- Function: the resistive element of a rotary voltage divider, 10 kilohm ± 20%, linear, up to 10 V, with little resistance left at either end.
- Datum: shaft axis, printed face; terminals towards -x.
- Contacts: finger pairs 0.4 mm wide ride at radius 3.15 (track) and 2.1 (collector). The track pair sweeps 150 degrees each way from +x, the collector pair from -x.
- Rotor hub: 3 mm across, turns through the middle.
- Terminals: tangs 0.5 x 0.25 pass through near x -4.6, at y 0 and ±1.5. They are folded round 0.4 mm of thickness and soldered.
- Housing: moulded round the rim, with a 7.9 mm pocket open to the face. Its mould shuts on the face, which must be bare there. Its outer wall is at x -6.2.
- Service: 10,000 cycles, -20 to 70 °C.
- Needed: 4,000,000 a year.

Terminals folded round 0.4 mm fix the thickness. FR4 laminate is strong enough that thin and comes with plated holes to solder into. Silver and carbon are screen-printed on it and cured. Copper leads on the back, not drawn, join them to the terminal holes.

Both rings are 0.8 mm wide, which gives the fingers 0.2 mm on each side. The track ends at radius 3.55, leaving 0.4 mm of bare laminate inside the 7.9 mm pocket for the mould.

Silver lands run from 136 to 169 degrees on each side, and the carbon laps 8 degrees onto them. The carbon between the lands is 18.6 squares long, so ink of 540 ohm a square gives 10 kilohm. At 150 degrees the fingers stand 6 degrees past the carbon, on bare silver.

The centre hole is 3.4 mm, 0.2 mm clear of the hub. The disc is 8.5 mm across, so 0.3 mm of rim is held in resin. A tab 5.3 mm wide carries three 0.8 mm terminal holes and stops at x -5.7, half a millimetre inside the housing's wall.

CAD program (CadQuery, mm):

```python
"""Wafer. z = 0 is its back; the printed face, the brief's datum, is at z = 0.4 and looks towards +z."""

import math

import cadquery as cq

CLINCH_X = -4.65
CLINCH_Y = 1.5
CLINCH_D = 0.8
WAFER_D, WAFER_T, WAFER_HOLE, WAFER_X, WAFER_TAB, WAFER_R = 8.5, 0.4, 3.4, -5.7, 5.3, 0.5
TRACK_R = (2.75, 3.55)
COLLECTOR_R = (WAFER_HOLE / 2, 2.5)
PRINT_T = 0.02
LAND_ANGLES = (136, 169)


def sector(inner, outer, angle):
    """Part of a ring, centred on +x."""
    half = math.radians(angle / 2)
    c, s = math.cos(half), math.sin(half)
    return (
        cq.Workplane("XY", origin=(0, 0, WAFER_T))
        .moveTo(inner * c, -inner * s)
        .threePointArc((inner, 0), (inner * c, inner * s))
        .lineTo(outer * c, outer * s)
        .threePointArc((outer, 0), (outer * c, -outer * s))
        .close()
        .extrude(PRINT_T)
    )


# the resistive track, with a silver land at each end
track = sector(*TRACK_R, 2 * LAND_ANGLES[1])

# the collector ring
collector = (
    cq.Workplane("XY", origin=(0, 0, WAFER_T))
    .circle(COLLECTOR_R[1])
    .circle(COLLECTOR_R[0])
    .extrude(PRINT_T)
)

tab = (
    cq.Workplane("XY")
    .box(-WAFER_X, WAFER_TAB, WAFER_T, centered=(False, True, False))
    .translate((WAFER_X, 0, 0))
)
wafer = (
    cq.Workplane("XY")
    .circle(WAFER_D / 2)
    .extrude(WAFER_T)
    .union(tab)
    .edges("|Z")
    .filter(lambda e: e.Center().x < 0)
    .fillet(WAFER_R)
)

holes = (
    cq.Workplane("XY")
    .circle(WAFER_HOLE / 2)
    .extrude(WAFER_T + PRINT_T)
    .pushPoints([(CLINCH_X, side * CLINCH_Y) for side in (-1, 0, 1)])
    .circle(CLINCH_D / 2)
    .extrude(WAFER_T + PRINT_T)
)

result = wafer.union(collector).union(track).cut(holes)
```
